Front shell of a busbar adapter. It carries a breaker and holds the live copper behind it. Datum: breaker's back plane, its top end face, the centreline; left and right as seen from behind.

- Breaker: 90 x 130 mm, 5 kg with cables; M4 nuts 15 mm left, 120.5 below the end face, and 15 right, 9.5 below.
- Bars cross the full width, front faces 25 mm behind the datum plane, plate 65 mm behind. No fingers past top or bottom.
- Three conductors, 14 x 3 mm, at 30 mm pitch, front faces 5.4 mm behind the plane; they turn forward 2.5 to 5.5 mm above the end face. Fault force 2.2 N/mm sideways. 20 mm in front of the plane they turn down as tongues, which end 14.5 mm below the end face. At their lower ends they carry sprung contacts, 16.5 mm wide, front faces 3 mm behind the plane, which press on the bars 131.5, 71.5 and 11.5 mm below the end face, from left to right.
- Latch axle, 5 mm: 16.6 right, 132.5 below, 12.4 behind. Below it a 2 mm thick release slide travels 14 mm; its 11.6 x 3 mm thumb piece comes out in front, its lower face 168.9 mm below the end face when locked. Latch spring, 5 mm: 16.6 right, 100.5 below, its foot 2.5 behind.
- A rear base, 87 x 191 mm, closes it with 3.5 mm screws.
- A terminal hood, 92 mm wide, shuts in the copper in front, from the end face to 25.1 mm above it. Its two 3.5 mm screws, 15 left and 15 right, 17.1 above the end face, go through the shell into the base.
- Dry cabinet, 600 V; 20,000 a year.

The shell must be an insulator with many small seats, so it is moulded in flame-retardant PA6-GF30, with 0.5° of draft.

The end walls are the finger guards: 56.5 mm high, which leaves 8.5 mm to the plate. Draft thins them from 2.2 mm near the bar plane to 1.6 mm at the free edge. The bars pass over the sides, so these stop 2 mm short of the bar plane, apart from small lugs and dips.

Inside, fences separate the three lanes. Saddles 14.2 mm wide hold the conductors sideways. They stand 30 mm apart on the long run, so an inner one takes 2.2 × 30 = 66 N in a fault. Collars 17 mm high screen the copper on three sides where it comes through the front, and the breaker's end face stops against them.

The M4 nuts drop into hexagon pockets 7.2 mm across, on a 2 mm floor. Two cheeks, each 2.4 mm thick, carry the latch's axle in notches open to the rear, so it can be laid in. A slot 17 mm long gives the 3 mm thumb piece its 14 mm of travel and stops it at both ends.

The model, in build123d:

```python
"""Housing, lying with its rear upward.

z = 0 is the bars' front plane, 25 mm behind the breaker's back plane; +z points to the rear.
y = 0 lies 74.5 mm below the breaker's top end face; +y points to the top. x = 0 is the centreline; +x is right.
"""

from math import copysign, radians, tan
from build123d import *

DRAFT, WALL, PLAY, EDGE_R = 0.5, 1.6, 0.2, 0.7
BAR_PITCH = 60
LANE_PITCH, MID_WALL_Y = 30, 8
POLES = [(i * LANE_PITCH, MID_WALL_Y + i * BAR_PITCH) for i in (-1, 0, 1)]
LANES, BAYS = [(x, 0) for x, y in POLES], [(0, y) for x, y in POLES]
GROOVE_X = LANE_PITCH / 2
GROOVES = [(-GROOVE_X, 0), (GROOVE_X, 0)]
BAYS_Y = (-83.6, 86.6)
RIM_Y = (BAYS_Y[0] - WALL, BAYS_Y[1] + WALL)
DIP_Y = (1, 13)
STEP_Z = -7.5
GROOVE_Z, SHALLOW_GROOVE_Z = -12, -8.5
BASE_Z = GROOVE_Z - WALL
FENCE_TOP = STEP_Z - WALL
CROSS_T = 1.8
BOSS_D = 8
RIB_W = 1.5
WIDTH, LENGTH, END_H, END_T, RETURN_T, SIDE_T = 92, 200, 31.5, 2.2, 2, 1.5
SIDE_Z, SIDE_DIP, SIDE_Y, SIDE_LUGS, SIDE_LUG_L = -2, -4, (-96, 81), (-55, 68.5), 4
RETURN_ROOT_Y, RETURN_ROOT_R = -95, 5  # the short returns leave room to lay in a 30 mm bar
END_RIBS_X, END_RIB_TOP = (20, 27, 34, 41), (12, 28)
FRONT_Z, FRONT_W, REBATE_Z, FLOOR_T = -25, 84, -22, 2
FLOOR_Z, SHELF_Z = FRONT_Z + FLOOR_T, REBATE_Z + FLOOR_T
NOTCH_W, NOTCH_DEPTH = 8, 2.7
SLOT_X, SLOT_TOP = (8.2, 11), 15
STRIP_W, STRIP_T, STRIP_TOP, RECESS_W, RECESS_DEPTH = 11, 2.9, 23, 9, 1.3
HORN_W, HORN_L, HORN_Z = 6, 12, -37
FENCE_X, FENCE_Y, BULKHEAD_Y = (8.5, 10.25), (-92, 94.8), -39.2
RAIL_X, RAIL_Y, RAIL_Z = (4, 5.5), (-8, 6), -22
HOLDS_Y = (-41, -11, 19, 49)
BREAKER_Y, BREAKER_L, HOLE_PITCH = 74.5, 130, 111
NUTS = [(side * GROOVE_X, BREAKER_Y - BREAKER_L / 2 + side * HOLE_PITCH / 2) for side in (-1, 1)]
NUT_AF = 7
NUT_H = 3.2
NUT_HOLE = 4.5
NUT_TOP = FLOOR_Z + NUT_H + PLAY
OPEN_SCREW = (38.4, -43.2)
BLIND_SCREWS = [(-GROOVE_X, -89), (-GROOVE_X, -10.7), (GROOVE_X, 48)]
HOUSING_SCREWS = [OPEN_SCREW, *BLIND_SCREWS]  # with the hood's screws, each contact has one above it and one below
HOOD_SCREWS = [(x, 91.6) for x, y in GROOVES]
CLEAR_D = 3.9
SEAT_L = 12
WELL_D = 7.4
WELL_Z = -21.5
COPPER_W = 14
COPPER_T = 3
COPPER_R = 3
RISER_Y = 77
TONGUE_HEIGHT = 20
TONGUE_L = 17
FLOAT = 0.5
TONGUE_Z = FRONT_Z - TONGUE_HEIGHT
HOOD_T = 1.8
SHAFT_W, SHAFT_Y = COPPER_W + 2 * FLOAT, (RISER_Y - FLOAT, RISER_Y + COPPER_T + TONGUE_L)
COLLAR_W, COLLAR_Z = SHAFT_W + 2 * HOOD_T, TONGUE_Z + COPPER_R
CONTACT_T = 0.8
COPPER_LEAVES = 3
LAP_T = COPPER_LEAVES * CONTACT_T
COPPER_Z = RAIL_Z + LAP_T
COPPER_TOP = COPPER_Z + COPPER_T
LATCH_X = 16.6
LATCH_BOX_Y = (-52.2, -7.3)
AXLE_D = 5
AXLE_Y = -66
AXLE_Z = SHALLOW_GROOVE_Z - WALL - AXLE_D / 2
CHEEK_X = (2.2, 4.6)
CHEEK_Y = (-75.5, -60.4)
SPRING_Y = -34
SPRING_FOOT = -22.5
SPRING_D = 5
PEG_D = 3.6
PEG_L = 4
SLIDE_Y = (-102.4, -75)
SLIDE_TRAVEL = 14
RUNNER_X = (5.8, 7.6)
THUMB_W = 11.6
THUMB_T = 3


def span(size, centre=0):
    return centre - size / 2, centre + size / 2


def grown(limits, by):
    return limits[0] - by, limits[1] + by


def drafted(sketch, z, at, plane=Plane.XY, angle=DRAFT):
    """A sketch extruded from z[0] to z[1] with draft; it has its size at the height 'at'."""
    with BuildPart() as body:
        extrude(plane.offset(z[0]) * sketch, z[1] - z[0], dir=plane.z_dir)
        draft(body.faces() - body.faces().filter_by(plane), plane.offset(at), copysign(angle, z[1] - z[0]))
    return body.part


def pad(x, y, z, at=0, angle=DRAFT):
    """A rectangular pad, rib or pocket."""
    with BuildSketch() as plan, Locations((sum(x) / 2, sum(y) / 2)):
        Rectangle(abs(x[1] - x[0]), abs(y[1] - y[0]))
    return drafted(plan.sketch, z, at, angle=angle)


def post(d, z, round_off=0):
    """A round boss or cored hole."""
    with BuildSketch() as plan:
        Circle(d / 2)
    with BuildPart() as body:
        add(drafted(plan.sketch, z, z[0]))
        if round_off:
            fillet(body.edges().sort_by(Axis.Z)[-1], round_off)
    return body.part


def paired(solids, about=Plane.YZ):
    return solids + [solid.mirror(about) for solid in solids]


def end_wall_cuts():
    """The two slots and the recess of an end wall."""
    outside = LENGTH / 2 + END_T
    return [*paired([pad(SLOT_X, (LENGTH / 2 - STRIP_T, outside), (FRONT_Z, SLOT_TOP))]),
            pad(span(RECESS_W), (LENGTH / 2 - RECESS_DEPTH, outside), (FRONT_Z, STRIP_TOP - 1), SIDE_DIP)]


def floor_openings():
    """Ways for the tongues, the release slide's slot and the screw holes"""
    floor, thumb_way = (FRONT_Z, FLOOR_Z), (SLIDE_Y[0], SLIDE_Y[0] + THUMB_T + SLIDE_TRAVEL)
    return [*[pad(span(SHAFT_W, x), SHAFT_Y, (COLLAR_Z, FLOOR_Z), FLOOR_Z) for x, y in LANES],
            Pos(LATCH_X, MID_WALL_Y) * pad(span(THUMB_W + 2 * PLAY), thumb_way, floor, FLOOR_Z),
            *[Pos(at) * post(CLEAR_D, (WELL_Z, SHELF_Z)) for at in HOUSING_SCREWS],
            *[Pos(at) * post(CLEAR_D + PLAY, (FRONT_Z, BASE_Z)) for at in HOOD_SCREWS],
            *[Pos(at) * post(NUT_HOLE, floor) for at in NUTS]]


end, inside_y = LENGTH / 2, span(LENGTH - 2 * END_T)
horn_x, horn_y = (FRONT_W / 2 - HORN_W, FRONT_W / 2), (-end, HORN_L - end)
with BuildSketch() as nut_pocket:
    RegularPolygon((NUT_AF + PLAY) / 2, 6, major_radius=False, rotation=30)
with BuildSketch(Plane.YZ) as side_opening:
    near, far = grown(SIDE_Y, (END_H - SIDE_Z) * tan(radians(DRAFT)))
    Polygon((near, END_H), (RETURN_ROOT_Y, SIDE_Z), (SIDE_Y[1], SIDE_Z), (far, END_H), align=None)
    fillet(side_opening.vertices().sort_by_distance((RETURN_ROOT_Y, SIDE_Z))[0], RETURN_ROOT_R)
with BuildPart() as end_rib:
    add(pad(span(RIB_W), (1 - end, RETURN_ROOT_Y), (FLOOR_Z, END_RIB_TOP[1])))
    slope = Vector(0, END_RIB_TOP[1] - END_RIB_TOP[0], RETURN_ROOT_Y + end - 1)
    split(bisect_by=Plane((0, RETURN_ROOT_Y, END_RIB_TOP[0]), z_dir=slope), keep=Keep.BOTTOM)
with BuildPart() as housing:
    # Tray with tall ends, a rebated front and two horns
    add([pad(span(WIDTH), span(LENGTH), (SIDE_DIP, z), SIDE_DIP) for z in (END_H, REBATE_Z)])
    add([pad(span(FRONT_W), span(LENGTH), (REBATE_Z, FRONT_Z), SIDE_DIP), *paired([pad(horn_x, horn_y, (FRONT_Z, HORN_Z), SIDE_DIP)])])
    add([pad(span(WIDTH - 2 * RETURN_T), inside_y, (END_H, SHELF_Z), SIDE_DIP),
         pad(span(WIDTH - 2 * SIDE_T), (RIM_Y[0], SIDE_Y[1]), (END_H, SHELF_Z), SIDE_DIP),
         pad(span(FRONT_W - 2 * END_T), inside_y, (SHELF_Z, FLOOR_Z), SIDE_DIP),
         *paired([pad((horn_x[0] + WALL, horn_x[1] - END_T), (END_T - end, FENCE_Y[0]), (FLOOR_Z, HORN_Z + END_T), SIDE_DIP)])], mode=Mode.SUBTRACT)
    # Low sides with dips and lugs
    extrude(side_opening.sketch, WIDTH, both=True, mode=Mode.SUBTRACT)
    with Locations(*BAYS[:2]):
        add(pad(span(2 * WIDTH), DIP_Y, (SIDE_Z, SIDE_DIP)), mode=Mode.SUBTRACT)
    add(paired([pad((WIDTH / 2 - SIDE_T, WIDTH / 2), span(SIDE_LUG_L, y), (SIDE_Z, 0), SIDE_DIP) for y in SIDE_LUGS]))
    # Offset strip and edge notch in each end wall
    add(paired([pad(span(STRIP_W), (end - STRIP_T, end - 1), (FLOOR_Z, STRIP_TOP), SIDE_DIP)], Plane.XZ))
    add(pad(span(NOTCH_W), span(2 * LENGTH), (END_H, END_H - NOTCH_DEPTH), END_H), mode=Mode.SUBTRACT)
    # Ribs inside the lower end wall, whose returns are short
    add(paired([Pos(x, 0) * end_rib.part for x in END_RIBS_X]))
    # Fences that reach up into the base's channels, rails under the contacts and saddles for the conductors
    with Locations(*LANES):
        add(paired([pad(FENCE_X, FENCE_Y, (FLOOR_Z, FENCE_TOP), FLOOR_Z)]))
    with Locations(*POLES):
        add(pad(span(2 * FENCE_X[1]), span(WALL, BULKHEAD_Y), (FLOOR_Z, FENCE_TOP), FLOOR_Z))
        add(paired([pad(RAIL_X, RAIL_Y, (FLOOR_Z, RAIL_Z), FLOOR_Z)]))
    with Locations(*[(x, y) for x, start in POLES for y in HOLDS_Y if y > start + RAIL_Y[1] + TONGUE_L]):
        add(pad(span(sum(FENCE_X)), span(WALL), (FLOOR_Z, COPPER_TOP), FLOOR_Z))
        add(pad(span(COPPER_W + PLAY), span(2 * WALL), (COPPER_TOP, COPPER_Z), COPPER_Z), mode=Mode.SUBTRACT)
    # The fences give way to the release slide and the latch box; two cheeks carry the latch's axle
    add(pad((0, LANE_PITCH), (FENCE_Y[0] - 1, POLES[0][1] + CROSS_T), (0, FLOOR_Z), FLOOR_Z), mode=Mode.SUBTRACT)
    with Locations((LATCH_X, MID_WALL_Y)):
        add(pad((0, GROOVE_X), grown(LATCH_BOX_Y, 1), (0, BASE_Z), BASE_Z), mode=Mode.SUBTRACT)
        add(paired([pad(CHEEK_X, CHEEK_Y, (FLOOR_Z, AXLE_Z + AXLE_D / 2 - PLAY), FLOOR_Z)]))
        add(pad(span(2 * RUNNER_X[0]), span(AXLE_D + PLAY, AXLE_Y), (0, AXLE_Z - AXLE_D / 2 - PLAY), AXLE_Z), mode=Mode.SUBTRACT)
    with Locations((LATCH_X, MID_WALL_Y + SPRING_Y)):
        add(pad(span(SEAT_L, GROOVE_X - LATCH_X), span(SPRING_D + WALL), (FLOOR_Z, SPRING_FOOT), FLOOR_Z))
        add(post(PEG_D, (SPRING_FOOT, FLOOR_Z + PEG_L), EDGE_R))
    # Collars that screen the risers and stop the breaker
    with Locations(*LANES):
        add(pad(span(COLLAR_W), (BREAKER_Y, SHAFT_Y[1] - PLAY), (FRONT_Z, COLLAR_Z), FRONT_Z))
    # Seats for screws and nuts
    seat = span(SEAT_L)
    with Locations(OPEN_SCREW):
        add(pad(span(BOSS_D), seat, (0, SHELF_Z), SHELF_Z), mode=Mode.SUBTRACT)
        add(pad((seat[0], FLOOR_T), seat, (FLOOR_Z, SHELF_Z), SHELF_Z))
        add(pad((-WELL_D / 2, WELL_D / 2 + 1), span(WELL_D), (FRONT_Z, WELL_Z), WELL_Z), mode=Mode.SUBTRACT)
    with Locations(*BLIND_SCREWS):
        add(pad(seat, seat, (FLOOR_Z, SHELF_Z), SHELF_Z))
        add(post(WELL_D, (FRONT_Z, WELL_Z)), mode=Mode.SUBTRACT)
    with Locations(*HOOD_SCREWS):
        add(post(WELL_D, (FLOOR_Z, BASE_Z)))
    with Locations(*NUTS):
        add(pad(seat, seat, (FLOOR_Z, NUT_TOP), NUT_TOP))
        add(drafted(nut_pocket.sketch, (NUT_TOP, FLOOR_Z), FLOOR_Z), mode=Mode.SUBTRACT)
    add([*paired(end_wall_cuts(), Plane.XZ), *floor_openings()], mode=Mode.SUBTRACT)

result = housing.part
```
